The sprung ankle of an exoskeleton turns in this block, which also holds its springs. Sizes in mm, depths below the pivot.

- Strut: 8 thick and 72 wide at its foot. It tips 15° one way and 25° the other, landing flat on a floor at 14.
- Two 14 mm lobes on it, at 4 deep and 16 fore and aft, sink to 17.4.
- Under each, a plunger: nose 10 x 10, head 20.8, resting on a shoulder at 21.
- Behind each, a die spring for a 20 hole, then an M22 x 1 plug. The plugs end at up to 69.8, and adjust by 1.
- Pivot: two flanged bushes, 12 outside; side faces 26 apart.
- Foot brackets: on end faces 80 apart, M6 at 25 and 55.
- Cable clip: M4 at 43, either side face.
- Load: 7.1 kN between pivot and one plug.
- 100 a year.

The springs, strut and pivot all pull against each other, so they belong in one solid piece. I mill it from 7075-T6.

A slot of 8.4 mm gives the strut 0.2 mm a side. Its floor is at 14 mm and drops to 18 where the lobes swing, 0.6 mm below their lowest point. The spring bores are 21 mm, narrowing to 10.2 for the plunger noses; the step between is the shoulder.

The side faces leave only 2.5 mm beside each bore, and 2 mm at the M22 threads. The rest of that section is still about 1,320 mm², so 7.1 kN averages 5 MPa. The 6 mm wall above the pivot is sheared at 34 MPa. The block ends at 71 mm, so a plug backed out by its full millimetre stays inside.

The M6 holes break into the spring bores, with 13.5 mm of thread before they do.

CAD program (build123d, mm):

```python
"""Ankle block: x down from the pivot, y fore and aft, z across the side faces."""

from build123d import *

PITCH = {2: 0.4, 2.5: 0.45, 3: 0.5, 4: 0.7, 5: 0.8, 6: 1, 8: 1.25}
TAP_DRILL = {2: 1.6, 2.5: 2.05, 3: 2.5, 4: 3.3, 5: 4.2, 6: 5, 8: 6.8}
ANKLE_SIZE, ANKLE_X, ANKLE_SLOT = (80, 26), (-12, 71), 8.4
BUSH_OD = 12
LOBE_X = 4
LOBE_D = 14
SLOT_FLOOR, LOBE_FLOOR, LOBE_ROOM = 14, 18, 39  # the slot is deeper where the strut's lobes swing
SPRING_Y = 16
SPRING_BORE = 21
NOSE_L = 10
NOSE_BORE = 10.2
SHOULDER_X = LOBE_X + LOBE_D / 2 + NOSE_L
PLUG_D = 22
PLUG_THREAD = 14
ROLL_SCREWS = (25, 55)
CLIP_THREAD = 7
BLOCK_CLIP_X = 43
DOWN = (Align.CENTER, Align.CENTER, Align.MAX)
FLIP = Rot(180, 0, 0)


def facing(point, way):
    return Plane(point, z_dir=way).location


def drill(spots, d, depth):
    with Locations(spots):
        Cylinder(d / 2, depth, align=DOWN, mode=Mode.SUBTRACT)


def tap(spots, size, depth):
    """A thread, and its core hole three pitches deeper."""
    drill(spots, size, depth)
    drill(spots, TAP_DRILL[size], depth + 3 * PITCH[size])


def rounded(*corners):
    """A polygon through (x, y), or (x, y, radius) where the corner is rounded."""
    with BuildSketch() as outline:
        Polygon(*[c[:2] for c in corners], align=None)
        for x, y, radius in (c for c in corners if len(c) > 2):
            fillet(outline.vertices().sort_by_distance((x, y, 0))[0], radius)
    return outline.sketch


LOBES = [(LOBE_X, k * SPRING_Y) for k in (-1, 1)]
SPRING_BORES = [facing((ANKLE_X[1], y, 0), (1, 0, 0)) for _, y in LOBES]
ROLL_HOLES = [facing((x, k * ANKLE_SIZE[0] / 2, 0), (0, k, 0)) for k in (-1, 1) for x in ROLL_SCREWS]
ROLL_THREAD = ANKLE_SIZE[0] / 2 - SPRING_Y - SPRING_BORE / 2 + 3


def ankle_outline():
    half = ANKLE_SIZE[0] / 2
    return rounded((ANKLE_X[0], -half, 10), (ANKLE_X[1], -half, 1), (ANKLE_X[1], half, 1), (ANKLE_X[0], half, 10))


half = ANKLE_SIZE[1] / 2
with BuildPart() as block:
    extrude(ankle_outline(), half, both=True)
    with Locations((SLOT_FLOOR, 0)):
        Box(40, 2 * ANKLE_SIZE[0], ANKLE_SLOT, align=(Align.MAX, Align.CENTER, Align.CENTER), mode=Mode.SUBTRACT)
    with BuildSketch(Plane.YZ):
        SlotCenterToCenter(LOBE_ROOM, ANKLE_SLOT)
    extrude(amount=LOBE_FLOOR, mode=Mode.SUBTRACT)
    drill(SPRING_BORES, PLUG_D, PLUG_THREAD)
    drill(SPRING_BORES, SPRING_BORE, ANKLE_X[1] - SHOULDER_X)
    drill(SPRING_BORES, NOSE_BORE, ANKLE_X[1] - SHOULDER_X + NOSE_L + 1)
    drill(Pos(0, 0, half), BUSH_OD, 2 * half)
    drill(ROLL_HOLES, 6, ROLL_THREAD)
    tap([Pos(BLOCK_CLIP_X, 0, half), Pos(BLOCK_CLIP_X, 0, -half) * FLIP], 4, CLIP_THREAD)

result = block.part
```
